This floor closes a road robot's front body and carries its caster, which takes 1 kN rearward 140 below at kerbs. Datum: chassis face, floor underside, x to the robot's left, y forward. Chassis: M6 at x ±55, ±166, 16 up. Cowl inside: x ±187.5, tapering 34 degrees from y 172 to a prow at 360; M4, 16 up, at y 34, 156, 62 and 172 along each taper, and prow x ±35; taper vents start 11 up. Caster: M8, 60 square, about y 308. Beam, lower plate 23.5 down: M5, x ±61, y 70, 164, 234, 304. M4 units: (-138, 20/120), (100, 24/116), (154, 58/120), (±33, 163/203), (154, 21/41); splash wall (0/±140, 145), wet ahead; board M3 (-64/56, 25/115). Hose 14 at (92, 179), cables at (-86, 34). 300 yearly.

The kerb blow sets the sheet. About the beam's lower plate it is 1 kN × 116.5 mm, which over 25 mm between the plates puts 4.7 kN into the floor. Counting only the 122 mm between the beam's screws, less two caster holes, 3 mm sheet carries 15 MPa there. I use 5052 aluminium, laser-cut, bent and powder coated.

Flanges 28 high take the screws at prow, sides and chassis. Along the tapers a full flange would cover the lowest vents, so each screw there has its own 20 mm tab. The side flanges lap the rear flange's edges and leave seams of only 0.3 to seal at the dry end. At the foot of each rear corner the bend relief stays open, about 4 high above the sheet and 6 across, and must be filled with sealant too.

Two 10 mm holes at (±160, 168), ahead of the splash wall, drain the wet end. Clinch nuts take the units, so nobody needs to hold a nut underneath.

The model, in CadQuery:

```python
"""Front floor. x to the robot's left, y to its rear, z up; origin on the road under the axle, so the brief's datum lies at y -186, z 215."""

from math import cos, radians, sin, tan
import cadquery as cq

BOTH = (1, -1)
CLEAR = {3: 3.4, 4: 4.5, 5: 5.5, 6: 6.6, 8: 9}
CLINCH_HOLE = {3: 4.2, 4: 5.4, 5: 6.4, 6: 8.7}
GROMMET_HOLE = 20
HOSE_GROMMET_HOLE = 28
THIN, PLATE = 1.5, 3
RELIEF, SEAM = 1, 0.3
DECK_HALF = 192
CHASSIS_FRONT_Y = -186
FLOOR_Z, FLOOR_FLANGE, FLOOR_TAB_WIDE = 215, 28, 20
FLOOR_TOP, FLOOR_SCREW_Z = FLOOR_Z + PLATE, FLOOR_Z + 16
COWL_HALF = DECK_HALF - PLATE
COWL_KINK_Y = -358
PROW_Y = -548
FLANK_ANGLE = 34
PROW_HALF = COWL_HALF - (COWL_KINK_Y - PROW_Y) * tan(radians(FLANK_ANGLE))
FLANK_SCREW_RUN = (62, 172)
FLOOR_HOSE_AT = (92, -365)
DRAIN_D, DRAIN_AT = 10, (160, -354)
WALL_Y = -318
CASTER_Y = -494
CASTER_PLATE = 84
CASTER_HOLES = 60
KEEL_HALF = CASTER_PLATE / 2 + 2 * PLATE
KEEL_SCREW = 13
PUMP_Y = -365
FILTER_X = 180
FILTER_BOSS = 12
BOARD_AT = (-4, -256)
BOARD_HOLES = (120, 90)
RECEIVER = (-138, -256), [(0, 50), (0, -50)]
MODEM = (100, -256), [(0, 46), (0, -46)]
RADIO = (154, -275), [(0, 31), (0, -31)]
PUMP = (0, PUMP_Y), [(s * 33, y) for s in BOTH for y in (16, -24)]
FLOOR_GROMMET_AT = (-86, -220)
INSET = THIN + 2 * PLATE


def on_unit(*units):
    return [(x + u, y + v) for (x, y), holes in units for u, v in holes]


CASTER_BOLTS = [(s * CASTER_HOLES / 2, CASTER_Y + t * CASTER_HOLES / 2) for s in BOTH for t in BOTH]
KEEL_SCREWS = [(s * (KEEL_HALF + KEEL_SCREW), y) for s in BOTH for y in (-490, -420, -350, -256)]
WALL_SCREWS = [(x, WALL_Y - 13) for x in (-140, 0, 140)]
HANGER_SCREWS = [(FILTER_X - FILTER_BOSS - 14, y) for y in (-227, -207)]
FLOOR_UNIT_SCREWS = on_unit(RECEIVER, MODEM, RADIO, PUMP)
STANDOFFS = [(BOARD_AT[0] + s * BOARD_HOLES[0] / 2, BOARD_AT[1] + t * BOARD_HOLES[1] / 2) for s in BOTH for t in BOTH]


def holes(plane, points, d, depth=8):
    """Cutters for holes that go down from those points on that plane."""
    return cq.Workplane(plane).pushPoints(points).circle(d / 2).extrude(-depth)


def flange(a, b, ears=(0, 0)):
    """A square flange on the edge a to b of the floor. Ears close its corners, each reaching so far past its end."""
    t, high = PLATE, FLOOR_FLANGE
    along, long = (b - a).normalized(), (b - a).Length - 2 * RELIEF
    plane = cq.Plane(a + along * RELIEF, xDir=(along.y, -along.x, 0), normal=along * -1)
    strip = (
        cq.Workplane(plane)
        .moveTo(-1, 0)
        .lineTo(0, 0)
        .tangentArcPoint((2 * t, 2 * t))
        .lineTo(2 * t, high)
        .lineTo(t, high)
        .lineTo(t, 2 * t)
        .tangentArcPoint((-t, -t))
        .lineTo(-1, t)
        .close()
        .extrude(-long)
    )
    if any(ears):
        before, after = ears
        low = 2 * t + RELIEF
        leg = (
            cq.Workplane(plane)
            .workplane(offset=before)
            .center(1.5 * t, (low + high) / 2)
            .rect(t, high - low)
            .extrude(-(before + long + after))
        )
        strip = strip.union(leg)
    return strip


# the outside of the left slanted wall: origin at its rear end on the road, x rearward along it, y up
slant = radians(FLANK_ANGLE)
flank = cq.Plane((COWL_HALF, COWL_KINK_Y, 0), xDir=(sin(slant), cos(slant), 0), normal=(cos(slant), -sin(slant), 0))

prow = cq.Vector(PROW_HALF - INSET * tan(radians(90 - FLANK_ANGLE) / 2), PROW_Y + INSET, FLOOR_Z)
kink = cq.Vector(COWL_HALF - INSET, COWL_KINK_Y + INSET * tan(slant / 2), FLOOR_Z)
rear = cq.Vector(kink.x, CHASSIS_FRONT_Y - 2 * PLATE, FLOOR_Z)
half = [(p.x, p.y) for p in (prow, kink, rear)]
edge = half + [(-x, y) for x, y in reversed(half)]

floor = cq.Workplane("XY", origin=(0, 0, FLOOR_Z)).polyline(edge).close().extrude(PLATE)

ear = PLATE + RELIEF - SEAM
floor = floor.union(flange(cq.Vector(-prow.x, prow.y, FLOOR_Z), prow))
floor = floor.union(flange(rear, cq.Vector(-rear.x, rear.y, FLOOR_Z), ears=(ear, ear)))

sides = [flange(kink, rear, ears=(0, ear + PLATE))]  # the side flanges lap the rear one, up to the chassis
for run in FLANK_SCREW_RUN:
    reach = FLOOR_TAB_WIDE / 2 + RELIEF
    ends = [flank.toWorldCoords((-run + t * reach, FLOOR_Z, -INSET)) for t in (-1, 1)]
    sides.append(flange(*ends))
for side in sides:
    floor = floor.union(side).union(side.mirror("YZ"))

# holes in the flanges
side_screws = (
    cq.Workplane("YZ")
    .pushPoints([(y, FLOOR_SCREW_Z) for y in (-342, -220)])
    .circle(CLINCH_HOLE[4] / 2)
    .extrude(COWL_HALF, both=True)
)
prow_screws = holes(cq.Plane.named("XZ", (0, PROW_Y, 0)), [(s * 35, FLOOR_SCREW_Z) for s in BOTH], CLINCH_HOLE[4])
rear_bolts = holes(
    cq.Plane.named("XZ", (0, CHASSIS_FRONT_Y - PLATE, 0)),
    [(s * x, FLOOR_SCREW_Z) for s in BOTH for x in (55, 166)],
    CLEAR[6],
)
floor = floor.cut(side_screws).cut(prow_screws).cut(rear_bolts)
for run in FLANK_SCREW_RUN:
    screw = holes(flank, [(-run, FLOOR_SCREW_Z)], CLINCH_HOLE[4])
    floor = floor.cut(screw).cut(screw.mirror("YZ"))

# holes in the floor itself
floor = (
    floor.copyWorkplane(cq.Workplane("XY", origin=(0, 0, FLOOR_TOP)))
    .pushPoints(WALL_SCREWS + FLOOR_UNIT_SCREWS + HANGER_SCREWS)
    .hole(CLINCH_HOLE[4])
    .pushPoints(CASTER_BOLTS)
    .hole(CLEAR[8])
    .pushPoints(KEEL_SCREWS)
    .hole(CLEAR[5])
    .pushPoints([(s * DRAIN_AT[0], DRAIN_AT[1]) for s in BOTH])
    .hole(DRAIN_D)
    .pushPoints(STANDOFFS)
    .hole(CLINCH_HOLE[3])
    .pushPoints([FLOOR_GROMMET_AT])
    .hole(GROMMET_HOLE)
    .pushPoints([FLOOR_HOSE_AT])
    .hole(HOSE_GROMMET_HOLE)
)

result = floor
```
